Design the propeller that turns anticlockwise, seen from above, on a 28 g indoor quadcopter. Each of four rotors must lift 7 g in hover, at about 20,800 rpm and 0.49 mN·m, and about 11 g at 26,500 rpm. Speed is held under 30,000 rpm.

Take heights from the motor's upper face. A plain 0.8 mm steel shaft stands 5.0 mm above it. The motor's cup, 8 mm across, rises to 0.9 mm. A guard ring begins at 3 mm, with a bore of 18.3 mm radius. The arm and struts under the blades climb outward and reach 3 mm height at the ring.

The propeller must go on by hand tool, survive knocks and come off for replacement. A craft has two of this hand, so we need 400,000 a year.

Lift at low torque asks for all the swept area the ring allows. I make the propeller 34 mm across, which leaves about 1.5 mm at the tips. Four blades, up to 8 mm in chord, twist from about 37° near the hub to 24° at the tip.

PA6 is tough enough for thin blades that hit things, and moulding gives the twist directly. The blades are 0.85 mm thick at mid-chord and 0.5 mm at the edges. At 30,000 rpm a blade of about 0.07 g pulls outward with 7 N, under 2 MPa on its 5 mm² root.

The bore is 3.6 mm deep and blind. The shaft bottoms in it, which sets the hub 0.5 mm above the motor's cup. Three flats in the bore each crush by 0.03 mm on the shaft, so it grips without glue and still pulls off. The hub is cored out round the shaft's boss to keep its walls thin.

The part in build123d (millimetres):

```python
"""Anticlockwise propeller. z = 0 is the hub's lower edge, 1.4 above the motor's upper face; PROP_Z counts from the motor's lower end."""

import math
from functools import cache
from build123d import *

WALL = 0.9
POD_FLOOR = 0
PROP_Z, HUB_R, HUB_SHOULDER, HUB_H = 16.4, 3.4, 6, 10.4
BLADES = 4
BLADE_ROWS = [(2.2, 2.1, 4.6, -1.4, 1.3), (4, 4, 5.3, -1.5, 1.1), (6.5, 5, 5.7, -1.5, 1.2), (10, 4.5, 5.4, -1.5, 1.6),
              (13.5, 3.5, 4.8, -1.5, 2), (16.7, 2.5, 4.2, -1.5, 2.4)]  # radius, then y and z of the leading and the trailing edge
BLADE_T, BLADE_LAND, BLADE_CAMBER = 0.85, 0.5, 0.05
HUB_BORE, HUB_FLATS, HUB_BOSS_R, HUB_POCKET = 0.85, 0.37, 1.2, 7  # three flats in the bore crush by 0.03 on the 0.8 motor shaft
MOTOR_L = 15
SHAFT_OUT = 5
HUB_BORE_DEPTH = POD_FLOOR + MOTOR_L + SHAFT_OUT - PROP_Z  # the shaft bottoms in the hub, which keeps the hub off the motor's cup
ON_BASE = (Align.CENTER, Align.CENTER, Align.MIN)


def slope(degrees):
    return math.tan(math.radians(degrees))


def post(d, z0, z1, draft=1.0, at=(0, 0)):
    """A round post or core pin, d across at z0, that narrows toward z1."""
    high, base = abs(z1 - z0), Plane((*at, z0), x_dir=(1, 0, 0), z_dir=(0, 0, z1 - z0))
    return Solid.make_cone(d / 2, d / 2 - high * slope(draft), high, base) if draft else Solid.make_cylinder(d / 2, high, base)


def blade_line(row, shares):
    """Points on a blade's camber line, from the trailing edge (0) to the leading edge (1)."""
    x, lead_y, lead_z, trail_y, trail_z = row
    bulge = BLADE_CAMBER * math.hypot(lead_y - trail_y, lead_z - trail_z)
    return [Vector(x, trail_y + t * (lead_y - trail_y), trail_z + t * (lead_z - trail_z) + 4 * bulge * t * (1 - t)) for t in shares]


def blade():
    shares, sections = (0, 0.25, 0.5, 0.75, 1), []
    for row in BLADE_ROWS:
        line = blade_line(row, shares)
        steep = (line[-1] - line[0]).length / (line[-1].Y - line[0].Y)
        half = [Vector(0, 0, steep * (BLADE_LAND + (BLADE_T - BLADE_LAND) * 4 * t * (1 - t)) / 2) for t in shares]
        upper, lower = [p + h for p, h in zip(line, half)], [p - h for p, h in zip(line, half)]
        sections.append(Wire([Edge.make_spline(upper, parameters=shares), Edge.make_line(upper[-1], lower[-1]),
                              Edge.make_spline(lower[::-1], parameters=shares), Edge.make_line(lower[0], upper[0])]))
    return Solid.make_loft(sections)


@cache
def make_propeller_ccw():
    with BuildPart() as propeller:
        with BuildSketch(Plane.XZ):
            with BuildLine():
                shoulder = (HUB_R - HUB_SHOULDER * slope(0.6), HUB_SHOULDER)
                Polyline((0, HUB_H), (0, 0), (HUB_R, 0), shoulder)
                Bezier(shoulder, (shoulder[0] - 0.1, HUB_H - 2.4), (1.5, HUB_H), (0, HUB_H))
            make_face()
        revolve(axis=Axis.Z)
        with PolarLocations(0, BLADES):
            add(blade())
        # the hub is cored out round the shaft's boss
        add(post(2 * (HUB_R - WALL), 0, HUB_POCKET, 1.5) - post(2 * HUB_BOSS_R, 0, HUB_POCKET, -0.6), mode=Mode.SUBTRACT)
        with BuildSketch():
            Circle(HUB_BORE / 2)
            RegularPolygon(HUB_FLATS, 3, major_radius=False, mode=Mode.INTERSECT)
        extrude(amount=HUB_BORE_DEPTH, mode=Mode.SUBTRACT)
        Cone(HUB_FLATS + 0.3, HUB_FLATS - 0.1, 0.4, align=ON_BASE, mode=Mode.SUBTRACT)
    return propeller.part


result = make_propeller_ccw()
```
